The power switches on a robot joint's driver board must give their heat to the joint's aluminium cover. The cover's inner face lies 34.4 mm above the board. Design the piece that bridges the gap, 600 a year.

Datum: the joint's axis and the line out from it through the middle of the switches. These sit in two rows, 28 and 42 mm out, with three in each row at 19 mm pitch. Spacers 3 mm high keep the piece off the board, with gap filler between. Two M3 x 10 screws come up through the 1.6 mm board, 35 mm out and 9.5 mm to each side. On top goes a soft pad of 6 W/mK, 4 mm thick, to be squeezed to 3.4 mm.

A turning encoder ring fills the space out to 26 mm, and the motor's socket begins at 49.5 mm. To one side a plate's arm, 9 mm wide, runs outward from the axis at 50° to the line. The joint is sealed and has no fan.

What is left of the gap sets the height: 34.4 − 3 − 3.4 = 28 mm. The rest is to fill the free space with metal that conducts well.

A plain block of 6061 does that. It is sawn from flat bar, with no outside machining, because filler and pad make up for the sawn faces. It is 20 mm deep, from 27 to 47 mm out, so it clears the turning ring by 1 mm and the socket by 2.5 mm. Its length is 45 mm across the line, over most of the switches' width; a longer one would soon meet the plate's arm, which passes its corner at 1.7 mm.

The block adds 0.028 / (167 x 0.0009) = 0.19 K/W, while the pad adds 0.0034 / (6 x 0.0009) = 0.63 K/W. A copper block would therefore gain little.

Two M3 threads, 8 mm deep, take the screws from below. After the board and spacer 5.4 mm of thread engages.

The model, in CadQuery:

```python
"""Large heat block."""

import cadquery as cq

PITCH = {3: 0.5, 4: 0.7, 5: 0.8, 6: 1, 8: 1.25, 10: 1.5, 16: 2}
TAP_DRILL = {3: 2.5, 4: 3.3, 5: 4.2, 6: 5, 8: 6.8, 10: 8.5, 16: 14}
RUN_OUT = 3  # pitches of drilled hole under a thread

BOARD_T, BOARD_POST = 1.6, 10
WAVE = 1.5
LIP = 1.5
HEAT_BLOCK, HEAT_BLOCK_AT, HEAT_SCREWS, HEAT_THREAD = (20, 45), 37, [(35, -9.5), (35, 9.5)], 8
HEAT_SPACER = 3
HEAT_PAD_GAP = 3.4

back, cover, skin = 170, 12, 4  # housing and cover
stack, stack_z, overhang = 25, 61, 8
bearing = (70, 90, 10)
brake_l = 22

stack_end = stack_z + stack
bearing_z = stack_end + overhang + 3
bearing_end = bearing_z + bearing[2]
case_end = bearing_end + WAVE + LIP
brake_end = case_end + brake_l
board_z = brake_end + BOARD_POST
board_top = board_z + BOARD_T
block_h = back + cover - skin - HEAT_PAD_GAP - board_top - HEAT_SPACER


def drill(body, points, d, depth):
    """Blind holes, upwards from the underside at z = 0."""
    return body.cut(cq.Workplane("XY").pushPoints(points).circle(d / 2).extrude(depth))


def tap(body, points, m, depth):
    """Blind threads, with the drilled hole under them."""
    body = drill(body, points, m, depth)
    return drill(body, points, TAP_DRILL[m], depth + RUN_OUT * PITCH[m])


block = (
    cq.Workplane("XY")
    .center(HEAT_BLOCK_AT, 0)
    .box(*HEAT_BLOCK, block_h, centered=(True, True, False))
)
block = tap(block, HEAT_SCREWS, 3, HEAT_THREAD)

result = block
```
